Each arm of a toy robot is turned by a micro servo through this hub, and must click round it when a child forces the arm. Along the shoulder's axis, in mm from the servo's top face: a spline with 20 teeth, 4.9 across, runs from 0.3 to 3.5 and is tapped M2 for a 20 long screw. The body's plain ABS bore, 9.3 across, reaches from 2.5 to 10.4. The body's side panel, its outer face at 11.5, has a 16.8 hole round the hub. The arm's inner face lies at 12.7 and has six radial grooves for the clutch, 0.64 deep from radius 4.7 to 7.7. Its sleeve, bored 7.15 at the mouth and 7.01 at the end, ends at 19.1. A 12 mm washer at 20.0 holds a spring that presses the arm inward with about 5 N. Slip is wanted near 0.07 N m. The hand, 55 from the axis, may be pushed with 10 N in any direction. 60,000 a year, never oiled.

It turns dry in ABS and rubs on an ABS arm, so I mould it in acetal. One piece does four jobs along its length.

A 9 mm journal runs in the 9.3 bore. Inside it a socket fits the spline with 0.03 of play, and the long screw passes through the middle. The journal has at least 0.15 of room all round, so it doesn't keep side loads off the servo; it only stops the servo's shaft from tilting further. Until it touches, the shaft may bear all the 550 N mm of a push on the hand. That is 74 MPa in its brass, 4.3 across at the teeth's roots and tapped M2, which it stands. What the servo's own bearings stand isn't known, so the clutch's test must also push the hand with 10 N along the shoulder's axis.

The flange is 16 across and 2 thick, from 10.7 to 12.7, so it clears the body's bore by 0.3. On its face stand six radial ridges, 0.6 high with 45 degree flanks, between radius 4.8 and 7.6. With the spring's 5 N they should slip near 0.07 N m; friction decides the rest, so this wants a test.

A 7 mm spigot carries the arm's sleeve and ends at 20.0, beyond the sleeve, so the washer clamps on the hub and the arm stays free to lift over the ridges. A sideways 10 N at the hand bends its root with 550 N mm, or 17 MPa.

CAD program (CadQuery, mm):

```python
"""Shoulder hub, along z. The servo's top face lies at z = 38.5 (SERVO_X), and z grows toward the arm."""

import math

import cadquery as cq

WALL = 2
CLEAR = 2.3
SPLINE_Z = (0.3, 3.5)
SPLINE_D = (4.3, 4.9)
SPLINE_TEETH = 20
SERVO_X = 38.5
ARM_ROWS = [(51.2, 2.8), (51.8, 1.4), (53.1, 0.45), (55.6, 0)]  # the arm's edge: height along z, inset; only the first height, its inner face, is used here
ARM_X = ARM_ROWS[0][0]
JOURNAL_D = 9
SPIGOT_D = 7
HUB_FLANGE = 16
HUB_END = 58.5
DETENTS = 6
DETENT_H = 0.6
DETENT_R = (4.8, 7.6)


def spline(start, end, play=0):
    """A servo's serrated output, or with play its socket."""
    corners = []
    for k in range(2 * SPLINE_TEETH):
        radius, angle = SPLINE_D[k % 2] / 2 + play, math.radians(k * 180 / SPLINE_TEETH)
        corners.append((radius * math.cos(angle), radius * math.sin(angle)))
    return cq.Workplane("XY", origin=(0, 0, start)).polyline(corners).close().extrude(end - start)


def detents(level, radii, play=0):
    """A clutch's radial ridges, standing on its hub's flange."""
    section = [(-DETENT_H - 0.3 - play, -0.1), (-0.2 - play, DETENT_H + play), (0.2 + play, DETENT_H + play), (DETENT_H + 0.3 + play, -0.1)]
    ridge = (
        cq.Workplane("YZ", origin=(radii[0] - 2 * play, 0, level))
        .polyline(section).close()
        .extrude(radii[1] - radii[0] + 4 * play)
    )
    return [ridge.rotate((0, 0, 0), (0, 0, 1), k * 360 / DETENTS) for k in range(DETENTS)]


def turned(*points):
    """Revolves a section of (radius, height) points about z."""
    return cq.Workplane("XZ").polyline(points).close().revolve(360, (0, 0, 0), (0, 1, 0))


start, r = SERVO_X + SPLINE_Z[0], JOURNAL_D / 2
hub = turned((CLEAR / 2, ARM_X - WALL / 2), (CLEAR / 2 + 0.13, start), (r - 0.5, start), (r - 0.1, start + 0.6), (r, ARM_X - WALL), (HUB_FLANGE / 2, ARM_X - WALL),
             (HUB_FLANGE / 2, ARM_X), (SPIGOT_D / 2, ARM_X), (SPIGOT_D / 2 - 0.08, HUB_END - 0.4), (SPIGOT_D / 2 - 0.4, HUB_END), (CLEAR / 2 + 0.09, HUB_END))
for ridge in detents(ARM_X, DETENT_R):
    hub = hub.union(ridge)
hub = hub.cut(spline(start - 1, SERVO_X + SPLINE_Z[1], 0.03))

result = hub
```
